A small servo motor turns a robot's forearm through a toothed belt and a hollow reducer. Needed: the pulley on the reducer's input shaft.

- Shaft: hollow, 53 mm outside, with a 3 × 3 × 10 mm key that stands 1.2 mm proud.
- Belt: HTD 5M, 9 mm wide, 310 mm long. The driver has 24 teeth and sits 68.1 mm away.
- The driver guides the belt on the motor's side only. The other side is this pulley's task.
- The belt must go on and off sideways with both pulleys in place.
- Torque is 1.2 N m, at peak about 3.5 N m, at up to 3,250 rpm in both directions.
- It must not creep along the shaft.
- It runs dry in a closed housing. One per robot, 400 a year.

Belt length and centre distance leave one answer: 44 teeth, a step of 1.83. At peak the belt pulls about 3.5 / 0.035 = 100 N, so aluminium 6061-T6 is strong enough and adds little inertia. It is turned from bar, then the grooves are milled and the keyway is broached.

There is a single rim, 1.5 mm thick, on the reducer's side. With the driver's rim on the other side the belt is held both ways, yet it can still be slipped off.

The key takes the torque and an M4 set screw on top of it stops creep. From the keyway to the floor of the groove above there is 4.3 mm of metal, about six turns of thread. A 4 mm screw ends half a millimetre below the groove, clear of the belt. The groove mouths are flared and their tips rounded by 0.5 mm.

The model, in CadQuery:

```python
"""Large pulley."""

import math
import cadquery as cq

X = cq.Vector(1, 0, 0)


def polar(radius, angle):
    return radius * math.cos(math.radians(angle)), radius * math.sin(math.radians(angle))


BELT_PITCH = 5
PITCH_LINE = 0.57
LARGE_TEETH = 44
PULLEY_RIM, PULLEY_LONG = 1.5, 12
GROOVE_R, GROOVE_DEEP, GROOVE_FLARE, GROOVE_TIP = 1.65, 2.2, 6, 0.5
SET_SCREW_Z = 6.5
SET_SCREW_D = 4
KEY = (3, 10)
KEYWAY = 1.4
A4_INPUT = (47, 53)  # bore, outside


def pulley_tip(teeth):
    return teeth * BELT_PITCH / math.tau - PITCH_LINE


def pulley_profile(teeth, bore):
    r, tip = bore / 2, pulley_tip(teeth)
    return [(r, -0.7), (r + 0.3, -1), (r + 1.2, -1), (r + 1.2, 0), (tip + 2, 0), (tip + 2, PULLEY_RIM), (tip, PULLEY_RIM), (tip, PULLEY_LONG), (r + 0.3, PULLEY_LONG), (r, PULLEY_LONG - 0.3)]


def groove_flank(teeth):
    """One side of an HTD 5M groove on the x axis: where its round floor, its flank and its rounded tip end, with the middle of the tip before its end."""
    tip, along, across = pulley_tip(teeth), cq.Vector(*polar(1, GROOVE_FLARE)), cq.Vector(*polar(1, GROOVE_FLARE + 90))
    floor = X * (tip - GROOVE_DEEP + GROOVE_R) + across * GROOVE_R
    aside = floor.dot(across) + GROOVE_TIP
    centre = across * aside + along * math.sqrt((tip - GROOVE_TIP) ** 2 - aside ** 2)
    outward = centre.normalized()
    tip_middle = centre + (outward - across).normalized() * GROOVE_TIP
    return [(p.x, p.y) for p in (floor, centre - across * GROOVE_TIP, tip_middle, outward * tip)]


teeth = LARGE_TEETH
bore = A4_INPUT[1]
tip = pulley_tip(teeth)

floor, flank_end, tip_middle, land = groove_flank(teeth)
groove = (
    cq.Workplane("XY", origin=(0, 0, PULLEY_RIM))
    .moveTo(floor[0], -floor[1])
    .threePointArc((tip - GROOVE_DEEP, 0), floor)
    .lineTo(*flank_end)
    .threePointArc(tip_middle, land)
    .lineTo(land[0] + 1, land[1])
    .lineTo(land[0] + 1, -land[1])
    .lineTo(land[0], -land[1])
    .threePointArc((tip_middle[0], -tip_middle[1]), (flank_end[0], -flank_end[1]))
    .close()
    .extrude(PULLEY_LONG)
    .val()
)
grooves = cq.Workplane("XY").polarArray(0, 0, 360, teeth).eachpoint(lambda place: groove.moved(place))

keyway = cq.Workplane("XY").box(bore / 2 + KEYWAY, KEY[0], 3 * PULLEY_LONG, centered=(False, True, True))

set_screw = (
    cq.Workplane("YZ", origin=(bore / 2 - 2, 0, SET_SCREW_Z))
    .circle(SET_SCREW_D / 2)
    .extrude(tip - bore / 2 + 2)
)

wheel = (
    cq.Workplane("XZ")
    .polyline(pulley_profile(teeth, bore))
    .close()
    .revolve(360, (0, 0, 0), (0, 1, 0))
    .cut(grooves)
    .cut(keyway)
    .cut(set_screw)
)

result = wheel
```
